A rover's wheel drive hangs on the end of a tubular leg that stands square to the wheel's axis. This part joins the two.

- Datum: the drive's flat joint face, on the wheel's axis.
- The leg is 6061 tube, 20 mm outside and 14 inside, cut to any length. Its axis lies 12 mm inboard of the face.
- The drive has a spigot 25.96 across and 2 long, and four lugs with M2.5 threads at 18.5 mm radius, at 60, 145, 215 and 300 degrees from the leg. Screws come from inboard.
- The motor's tail, 22 across, reaches 7 mm inboard of the face. Its 3 mm lead, with a plug of 9 x 5, must pass into the tube.
- The hull leaves 26 mm inboard of the face.
- The wheel carries up to 200 N, 48 mm outboard, and drives with 9 N m.
- Sand must stay out. Twelve a year.

The tube is 6061, and a weld is the lightest tight joint to it, so the elbow is 6061 too. It is milled from three sides: the bore from outboard, the outline and the lugs' backs from inboard, and the socket from the nose's end.

The body is a cup 30 mm across and 24 deep, inside the 26 mm free. A bore of 26 mm takes the drive's spigot and the motor's tail, and stops 2 mm short of the inboard side, which stays closed to sand. A square-sided nose, 25 wide, reaches 28 mm from the axis. Its socket takes the tube 8 mm deep, which locates it for a fillet weld round the mouth. Behind the socket a 14 mm hole carries on the tube's bore, so the plug passes.

The 200 N load twists the leg with 200 x 60 mm = 12 N m, and the joint face sees 9.6 N m. Four lugs, 4 mm thick, spread that round the bore.

Welding pulls the piece out of true. Joint face, bore and lug holes are therefore cut last, from the leg's far end as reference.

The model, in FreeCAD:

```python
"""Elbow."""

import FreeCAD as App
import Part
from FreeCAD import Vector
from math import atan2, cos, degrees, radians, sin


def sind(angle):
    return sin(radians(angle))


def cosd(angle):
    return cos(radians(angle))


CLEAR = {2: 2.4, 2.5: 2.9, 3: 3.4, 4: 4.5, 5: 5.5, 6: 6.6}  # ISO 273
ELBOW_H, BARREL_D, ELBOW_NOSE, ELBOW_W = 24, 30, 28, 25
LUG_AT = 18.5
LUG_R = 3.2
LUG_ANGLES = (60, 145, 215, 300)
ELBOW_LUG_T = 4
ELBOW_BORE, SOCKET_DEEP = 26, 8
TUBE_D = 20
TUBE_WALL = 3


def polar(radius, angle):
    return Vector(radius * cosd(angle), radius * sind(angle), 0)


def ring(radius, angles):
    return [polar(radius, angle) for angle in angles]


def line(start, end):
    return Part.LineSegment(start, end).toShape()


def arc(centre, radius, start, end):
    """An arc about a centre, from one angle to another."""
    points = [centre + polar(radius, angle) for angle in (start, (start + end) / 2, end)]
    return Part.Arc(*points).toShape()


def hole(places, d, depth, direction=Vector(0, 0, -1)):
    return [Part.makeCylinder(d / 2, depth, place, direction) for place in places]


def lug_side(angle, side, blend):
    """One flank of a lug, from the disc outward: the blend, then the straight up to the round end."""
    centre = polar(foot, angle) + polar(side * (LUG_R + blend), angle + 90)
    offset = polar(side * LUG_R, angle + 90)
    return [
        arc(centre, blend, angle - side * (180 - root), angle - side * 90),
        line(polar(foot, angle) + offset, polar(LUG_AT, angle) + offset),
    ]


def outline(half, back):
    """A face from the edges of its +y half, in order from the nose to the back of the barrel."""
    other_half = Part.makeCompound(half).mirror(Vector(0, 0, 0), Vector(0, 1, 0)).Edges
    nose = line(Vector(ELBOW_NOSE, -ELBOW_W / 2, 0), Vector(ELBOW_NOSE, ELBOW_W / 2, 0))
    return Part.Face(Part.Wire(half + [back] + other_half[::-1] + [nose]))


origin = Vector(0, 0, 0)
barrel_r, side_y = BARREL_D / 2, ELBOW_W / 2
nose_corner = Vector(ELBOW_NOSE, side_y, 0)
mouth = Vector(ELBOW_NOSE, 0, -ELBOW_H / 2)

# barrel and nose, with the corners between them filleted
fillet = 5
fillet_x = ((barrel_r + fillet) ** 2 - (side_y + fillet) ** 2) ** 0.5
fillet_angle = degrees(atan2(side_y + fillet, fillet_x))
body = outline(
    [
        line(nose_corner, Vector(fillet_x, side_y, 0)),
        arc(Vector(fillet_x, side_y + fillet, 0), fillet, 270, 180 + fillet_angle),
    ],
    arc(origin, barrel_r, fillet_angle, 360 - fillet_angle),
)

# flange with round-ended screw lugs, blended into the disc
blend = 2.5
foot = ((barrel_r + blend) ** 2 - (LUG_R + blend) ** 2) ** 0.5
root = degrees(atan2(LUG_R + blend, foot))
front, rear = LUG_ANGLES[:2]
front_at, rear_at = polar(LUG_AT, front), polar(LUG_AT, rear)
edge_x = front_at.x + LUG_R
half = [
    line(nose_corner, Vector(edge_x + blend, side_y, 0)),
    arc(Vector(edge_x + blend, side_y + blend, 0), blend, 270, 180),
    line(Vector(edge_x, side_y + blend, 0), Vector(edge_x, front_at.y, 0)),
    arc(front_at, LUG_R, 0, front + 90),
]
half += lug_side(front, 1, blend)[::-1]
half += [arc(origin, barrel_r, front + root, rear - root)]
half += lug_side(rear, -1, blend)
half += [arc(rear_at, LUG_R, rear - 90, rear + 90)]
half += lug_side(rear, 1, blend)[::-1]
flange = outline(half, arc(origin, barrel_r, rear + root, 360 - rear - root))

body.translate(Vector(0, 0, -ELBOW_LUG_T))
elbow = body.extrude(Vector(0, 0, ELBOW_LUG_T - ELBOW_H))
elbow = elbow.fuse(flange.extrude(Vector(0, 0, -ELBOW_LUG_T))).removeSplitter()

holes = hole([origin], ELBOW_BORE, ELBOW_H - 2)
holes += hole([mouth], TUBE_D + 0.1, SOCKET_DEEP, Vector(-1, 0, 0))
holes += hole([mouth], TUBE_D - 2 * TUBE_WALL, ELBOW_NOSE - 6, Vector(-1, 0, 0))
holes += hole(ring(LUG_AT, LUG_ANGLES), CLEAR[2.5], ELBOW_LUG_T)
for tool in holes:
    elbow = elbow.cut(tool)

result = elbow.removeSplitter()
Part.show(result)
```
